This link joins a welding robot's shoulder to its elbow, 150 a year. Taking the shoulder axis and the robot's mid-plane as datum, it mates with a reducer output of 132 mm diameter, 82 mm to the right, with nine M10 threads on 92 mm, and, 620 mm above, with one of 94 mm, 62 mm to the right, with nine M8 on 62 mm; both drain grease through their middles. It carries 1,500 N m at the shoulder and a 32 mm cable conduit, and must meet cushioned stop pins: 36 mm ones on the turret, 111 mm from the axis, 40 to 70 mm right, 95° back and 155° forward of upright, with 35 kN in a crash; and 30 mm ones on the elbow, 83 mm from its axis, 22 to 46 mm right, 13° and 74° forward of upright while the forearm is level, with 7.2 kN.

A curved hollow link with lugs, bosses and a cable way inside is work for a core, so I cast it in sand. Ductile iron gives stiffness and stands the blow of a crash.

The shank is a closed box with walls of about 7 mm. Even if the full 1,500 N m reached its slimmest part, about 90 mm deep, bending would be some 30 MPa. Two windows let the conduit in and out and hold the core, and clamp bosses stand behind them.

Each hub is a solid plate, 20 mm thick at the shoulder and 18 mm at the elbow, less 2 mm under the screw heads, with a 3 mm deep spigot seat and a plugged grease port in the middle.

The shoulder's stop lug is 32 × 30 mm on a foot 76 × 40 mm. As the pin bends away, the crash force moves to the lug's tip, 16 mm above that foot, so 35 kN bends the lug to about 110 MPa, which ductile iron stands. A smaller lug meets the elbow's pins.

The part in FreeCAD (millimetres):

```python
"""Upper arm."""

import math
import FreeCAD as App
import Part
from FreeCAD import Vector

UPPER_ARM = 620  # J2 to J3
FRONT, LEFT, RIGHT, UP, DOWN = Vector(1, 0, 0), Vector(0, 1, 0), Vector(0, -1, 0), Vector(0, 0, 1), Vector(0, 0, -1)
PITCH = {8: 1.25}
CLEAR = {8: 9, 10: 11}
LEAD_IN = 0.5
POINT, JIG_POINT = 140, 118  # drill points
DRAFT = 2


def facing(at, way):
    """A place whose z looks out of the metal."""
    x_dir = LEFT if way.x else FRONT
    return App.Placement(Vector(*at), App.Rotation(x_dir, way.cross(x_dir), way, "ZXY"))


def placed(shape, place):
    return shape.transformed(place.toMatrix())


def circle_of(place, diameter, count):
    angles = [2 * math.pi * k / count for k in range(count)]
    return [place * App.Placement(Vector(diameter / 2 * math.cos(a), diameter / 2 * math.sin(a), 0), App.Rotation()) for a in angles]


def turned(profile):
    """A half section (r, z) revolved about z."""
    points = [Vector(r, 0, z) for r, z in profile]
    return Part.Face(Part.makePolygon(points + points[:1])).revolve(Vector(0, 0, 0), UP, 360)


def through_holes(places, d, depth, sink=()):
    """Drilled holes. sink: (diameter, depth) of a counterbore."""
    r, top = d / 2, 0.2
    mouth = [(sink[0] / 2, top), (sink[0] / 2, -sink[1]), (r, -sink[1])] if sink else [(r, top)]
    hole = turned([(0, top), *mouth, (r, -depth - 0.5), (0, -depth - 0.5)])
    return [placed(hole, place) for place in places]


def tapped(places, d, depth, sink):
    """Holes tapped to depth, with a counterbore."""
    r, core, top = d / 2, round(d - PITCH[d] + 0.01, 1) / 2, 0.2
    drilled = depth + 3 * PITCH[d]
    hole = turned([(0, top), (sink[0] / 2, top), (sink[0] / 2, -sink[1]), (r, -sink[1]), (r, -depth), (core, -depth),
                   (core, -drilled), (0, -drilled - core / math.tan(math.radians(POINT / 2)))])
    return [placed(hole, place) for place in places]


def face_cut(at, d, above):
    """A round face. above: raw metal over the face."""
    return [placed(Part.makeCylinder(d / 2, above + 0.2), at)]


def fit_seat(at, d, depth):
    """A close bore with a lead-in."""
    r, top = d / 2, 0.2
    return [placed(turned([(0, top), (r + LEAD_IN + top, top), (r, -LEAD_IN), (r, -depth), (0, -depth)]), at)]


def zero_marks(*places):
    """Drilled spots, one on each side of a joint, that lie in line at its zero. They tell which turn of the motor the encoder counts from"""
    r, depth, top = 3 / 2, 1, 2.2
    spot = turned([(0, top), (r, top), (r, -depth), (0, -depth - r / math.tan(math.radians(JIG_POINT / 2)))])
    return [placed(spot, place) for place in places]


def spline(points, first, last):
    """A smooth cubic through points at even parameters, with the given derivatives at its ends."""
    factors, terms = [0], [first]
    for a, b in zip(points, points[2:]):
        factors.append(1 / (4 - factors[-1]))
        terms.append(((b - a) * 3 - terms[-1]) * factors[-1])
    slopes = [last]
    for factor, term in zip(factors[::-1], terms[::-1]):
        slopes = [term - slopes[0] * factor] + slopes
    after = [p + m * (1 / 3) for p, m in zip(points, slopes)]
    before = [p - m * (1 / 3) for p, m in zip(points, slopes)]
    count = len(points)
    poles = [points[0], after[0], *(after[i] * 2 - before[i + 1] for i in range(1, count - 1)), before[-1], points[-1]]
    curve = Part.BSplineCurve()
    curve.buildFromPolesMultsKnots(poles, [4] + [1] * (count - 2) + [4], [float(k) for k in range(count)], False, 3)
    return curve.toShape()


def section(x, y0, y1, z0, z1, n, slope):
    """The outline at height x: y0 to y1 wide at the parting, z0 to z1 deep. n: 2 an ellipse, 6 nearly square. Both halves lean in by slope."""
    y, half, edges = (y0 + y1) / 2, (y1 - y0) / 2, []
    for high in (z1, z0):
        lean = min(slope * abs(high), 0.6 * half)
        fine = []
        for k in range(401):
            t = k * math.pi / 400
            r = math.sin(t) ** (2 / n) if 0 < k < 400 else 0
            fine.append(Vector(-high * r, y + (half - lean * r) * math.copysign(abs(math.cos(t)) ** (2 / n), math.cos(t)), x))
        run = [0]
        for a, b in zip(fine, fine[1:]):
            run.append(run[-1] + (b - a).Length)
        points, i = [fine[0]], 0
        for k in range(1, 12):
            s = run[-1] * k / 12
            while run[i + 1] <= s:
                i += 1
            points.append(fine[i] + (fine[i + 1] - fine[i]) * ((s - run[i]) / (run[i + 1] - run[i])))
        points.append(fine[-1])
        size = run[-1] / 12 / math.hypot(lean, high)
        edges.append(spline(points, Vector(-high, -lean, 0) * size, Vector(high, -lean, 0) * size))
    return Part.Wire(edges)


def rounded(row, depth, how):
    """Rows that close an end over depth: a "dome", or a barrel about "y"."""
    x, y0, y1, z0, z1, n = row
    y, out = (y0 + y1) / 2, []
    for f in (0.12, 0.2, 0.3, 0.4, 0.5, 0.6, 0.7, 0.8, 0.87, 0.93, 0.97, 0.99, 1):
        fy, fz = {"dome": (f, f), "y": (1, f)}[how]
        out.append((x + depth * (1 - math.sqrt(1 - f * f)), y + (y0 - y) * fy, y + (y1 - y) * fy, z0 * fz, z1 * fz, n))
    return out


def even(rows):
    """Rows at even steps, on curves that pass through the given ones and never overshoot them."""
    steps = [math.hypot(b[0] - a[0], max(abs(v - u) for u, v in zip(a[1:5], b[1:5]))) for a, b in zip(rows, rows[1:])]
    rates = [[(v - u) / h for u, v in zip(a, b)] for a, b, h in zip(rows, rows[1:], steps)]
    slopes = [rates[0], *([2 * p * q / (p + q) if p * q > 0 else 0 for p, q in zip(a, b)] for a, b in zip(rates, rates[1:])), rates[-1]]
    out, count = [], min(max(round(sum(steps) / 15), 20), 40)
    for i in range(count):
        s, k = i * sum(steps) / (count - 1), 0
        while k < len(steps) - 1 and s > steps[k]:
            s, k = s - steps[k], k + 1
        t, h = s / steps[k], steps[k]
        out.append([(1 + 2 * t) * (1 - t) ** 2 * a + t * (1 - t) ** 2 * h * p + t * t * (3 - 2 * t) * b + t * t * (t - 1) * h * q
                    for a, b, p, q in zip(rows[k], rows[k + 1], slopes[k], slopes[k + 1])])
    return out


def lofted(rows, start, end):
    """A smooth upright solid through rows (z, y0, y1, half depths, n), with draft from the parting at x = 0. start, end: (depth, how) closes that end."""
    rows = even(rounded(rows[0], start[0], start[1]) + rows[1:-1] + rounded(rows[-1], -end[0], end[1])[::-1])
    near = [(rows[max(k - 1, 0)], rows[min(k + 1, len(rows) - 1)]) for k in range(len(rows))]
    steep = [min(math.hypot(1, max(abs(b[1] - a[1]), abs(b[2] - a[2])) / (b[0] - a[0])), 4) for a, b in near]
    wires = [section(*row, math.tan(math.radians(DRAFT)) * s) for row, s in zip(rows, steep)]
    return Part.makeLoft(wires, True, False, False, 8)


def rounded_rectangle(length, width, radius, z):
    x, y = length / 2 - radius, width / 2 - radius
    corners = [(x, y, 0), (-x, y, 90), (-x, -y, 180), (x, -y, 270)]
    arcs = [Part.makeCircle(radius, Vector(cx, cy, z), UP, a, a + 90) for cx, cy, a in corners]
    edges = []
    for arc, following in zip(arcs, arcs[1:] + arcs[:1]):
        edges += [arc, Part.makeLine(arc.Vertexes[-1].Point, following.Vertexes[0].Point)]
    return Part.Wire(edges)


def drafted(place, length, width, radius, height):
    """A rounded pad that narrows by the draft as it rises from place, and as it sinks by the same height."""
    less = height * math.tan(math.radians(DRAFT))
    middle = rounded_rectangle(length, width, radius, 0)
    halves = [Part.makeLoft([middle, rounded_rectangle(length - 2 * less, width - 2 * less, radius - less, z)], True, True) for z in (height, -height)]
    return placed(halves[0].fuse(halves[1]), place)


def window(place, length, width, radius, depth):
    """The room of an opening, from place inward."""
    outline = rounded_rectangle(length, width, radius, -depth)
    return placed(Part.Face(outline).extrude(Vector(0, 0, depth + 0.2)), place)


def recess(place, d):
    """A round recess with a rounded corner at its floor."""
    room = Part.makeCylinder(d / 2, 70)
    room = room.makeFillet(2, [e for e in room.Edges if e.BoundBox.ZMax < 1])
    return placed(room, place)


CLAMP_RISE, CLAMP_STUD, CLAMP_STUD_L = 24, 8, 10

# RV cycloidal reducers
BIG_RV = {"flange": 42, "output": 132, "output_circle": 92, "output_screw": 10}
SMALL_RV = {"flange": 40, "output": 94, "output_circle": 62, "output_screw": 8}

STOCK = 3

# A lug that is cast on the upper arm meets a cushioned pin beyond each end of the controller's range.
# lug: along its way, across it, and to its tip
# gap: from the lug's tip to the face that carries the pins
J2_STOP = {"radius": 111, "lug": (32, 30, 34), "gap": 18}
J3_STOP = {"radius": 83, "lug": (28, 24, 38), "gap": 4}
J2_OUTPUT_Y = -82
J2_FACE_Y = J2_OUTPUT_Y + BIG_RV["flange"]
LOWER_HUB_R, UPPER_HUB_R = 92, 68
ARM_ROWS = [(-LOWER_HUB_R, -116, -75, -LOWER_HUB_R, LOWER_HUB_R, 6), (15, -122, -75, -91, 91, 6), (60, -146, -77, -78, 78, 5), (105, -169, -86, -61, 61, 4.5), (210, -168, -88, -51, 51, 4.5),
            (320, -169, -82, -47, 47, 4.5), (410, -166, -75, -45, 45, 4.5), (475, -151, -66, -45, 45, 4.5), (540, -126, -56, -52, 52, 5), (595, -106, -55, -66, 66, 6),
            (UPPER_ARM + UPPER_HUB_R, -100, -55, -UPPER_HUB_R, UPPER_HUB_R, 6)]
ARM_ROOM_ROWS = [(62, -148, -96, -58, 58, 4), (108, -161, -98, -53, 53, 4.5), (210, -161, -95, -44, 44, 4.5), (320, -162, -89, -40, 40, 4.5), (410, -159, -82, -38, 38, 4.5),
                 (475, -143, -73, -38, 38, 4.5), (552, -120, -68, -40, 40, 4.5)]
ARM_WINDOWS = [(facing((0, -200, 85), RIGHT), 42, 80, 19, 80), (facing((0, -200, 514), RIGHT), 42, 92, 19, 95)]  # the lower one opens into the hub's recess
J3_OUTPUT_Y = -62
HUB_PLATE, SPOT_FACE = {"J2": 18, "J3": 16}, 2
J2_LUG = facing((0, J2_FACE_Y - J2_STOP["gap"] - J2_STOP["lug"][2] / 2, J2_STOP["radius"]), FRONT)
J3_LUG = facing((0, J3_OUTPUT_Y + SMALL_RV["flange"] - J3_STOP["gap"] - J3_STOP["lug"][2] / 2, UPPER_ARM - J3_STOP["radius"] + 1), FRONT)
ARM_CLAMPS = [facing((0, y + CLAMP_RISE, z), RIGHT) for y, z in ((-148, 72), (-122, 490))]  # behind the windows
HUB_RECESSES = [(facing((0, J2_OUTPUT_Y - HUB_PLATE["J2"] - SPOT_FACE, 0), RIGHT), 116), (facing((0, J3_OUTPUT_Y - HUB_PLATE["J3"] - SPOT_FACE, UPPER_ARM), RIGHT), 84)]
LOWER_HUB_HOLES = through_holes(circle_of(HUB_RECESSES[0][0], BIG_RV["output_circle"], 9), CLEAR[BIG_RV["output_screw"]], HUB_PLATE["J2"] + SPOT_FACE, sink=(18, SPOT_FACE))
UPPER_HUB_HOLES = through_holes(circle_of(HUB_RECESSES[1][0], SMALL_RV["output_circle"], 9), CLEAR[SMALL_RV["output_screw"]], HUB_PLATE["J3"] + SPOT_FACE, sink=(15, SPOT_FACE))
# Grease ports in the piece on a reducer's output. Each opens into the carrier's bore, so fresh grease from the motor's side drives the old through the gearing and out
HUB_PORTS = [through_holes([at], 8, wall + SPOT_FACE) for (at, _), wall in zip(HUB_RECESSES, HUB_PLATE.values())]
ARM_DRAINS = through_holes([facing((0, -55, z), LEFT) for z in (88, 506)], 8, 46)  # behind the windows
ARM_CLAMP_THREADS = tapped([at * App.Placement(Vector(0, 0, SPOT_FACE), App.Rotation()) for at in ARM_CLAMPS], CLAMP_STUD, CLAMP_STUD_L + 2 + SPOT_FACE, sink=(18, SPOT_FACE))
ARM_MARKS = zero_marks(facing((0, J2_LUG.Base.y + 9, J2_STOP["radius"] + J2_STOP["lug"][1] / 2), UP),
                       facing((0, J3_LUG.Base.y + 10, J3_LUG.Base.z - J3_STOP["lug"][1] / 2), DOWN))
LOWER_SEAT, UPPER_SEAT = facing((0, J2_OUTPUT_Y + 3, 0), LEFT), facing((0, J3_OUTPUT_Y + 3, UPPER_ARM), LEFT)
ARM_SEATS = [fit_seat(LOWER_SEAT, BIG_RV["output"], 3), fit_seat(UPPER_SEAT, SMALL_RV["output"], 3)]
J3_LUG_TIP = face_cut(facing((0, J3_LUG.Base.y + J3_STOP["lug"][2] / 2 - 1, J3_LUG.Base.z), LEFT), 40, above=STOCK + 2)  # the casting is gated here
ARM_CUTS = [J3_LUG_TIP, face_cut(LOWER_SEAT, 2 * LOWER_HUB_R + 4, above=6), face_cut(UPPER_SEAT, 2 * UPPER_HUB_R + 2, above=6), *ARM_SEATS,
            LOWER_HUB_HOLES, UPPER_HUB_HOLES, *HUB_PORTS, ARM_CLAMP_THREADS]


def upper_arm_outside():
    arm = lofted(ARM_ROWS, start=(LOWER_HUB_R, "y"), end=(UPPER_HUB_R, "y"))
    arm = arm.fuse(drafted(facing((0, -85, J2_STOP["radius"] + 1), FRONT), 22, 40, 6, 38))  # the foot of the J2 lug spreads its load over the wall
    for at, (length, width, height) in ((J2_LUG, J2_STOP["lug"]), (J3_LUG, J3_STOP["lug"])):
        arm = arm.fuse(drafted(at, height, width, 5, length / 2))
    return arm.removeSplitter()


def upper_arm_rooms():
    """The hollow of the shank with the recess round the lower hub's screws, and the recess of the upper hub."""
    lower, upper = (recess(at, d) for at, d in HUB_RECESSES)
    room = lofted(ARM_ROOM_ROWS, start=(34, "dome"), end=(40, "dome"))
    for opening in ARM_WINDOWS:  # the conduit runs in at one and out at the other
        room = room.fuse(window(*opening))
    room = room.fuse(lower).removeSplitter()
    for at in ARM_CLAMPS:  # bosses of the conduit's clamps
        room = room.cut(placed(Part.makeCone(9, 8, 29 + SPOT_FACE, Vector(0, 0, -29)), at))
    return room, upper


def make_upper_arm():
    arm = upper_arm_outside()
    for room in upper_arm_rooms():
        arm = arm.cut(room)
    for feature in (*ARM_CUTS, ARM_DRAINS, ARM_MARKS):
        for cutter in feature:
            arm = arm.cut(cutter)
    return arm.removeSplitter()


result = make_upper_arm()
Part.show(result)
```
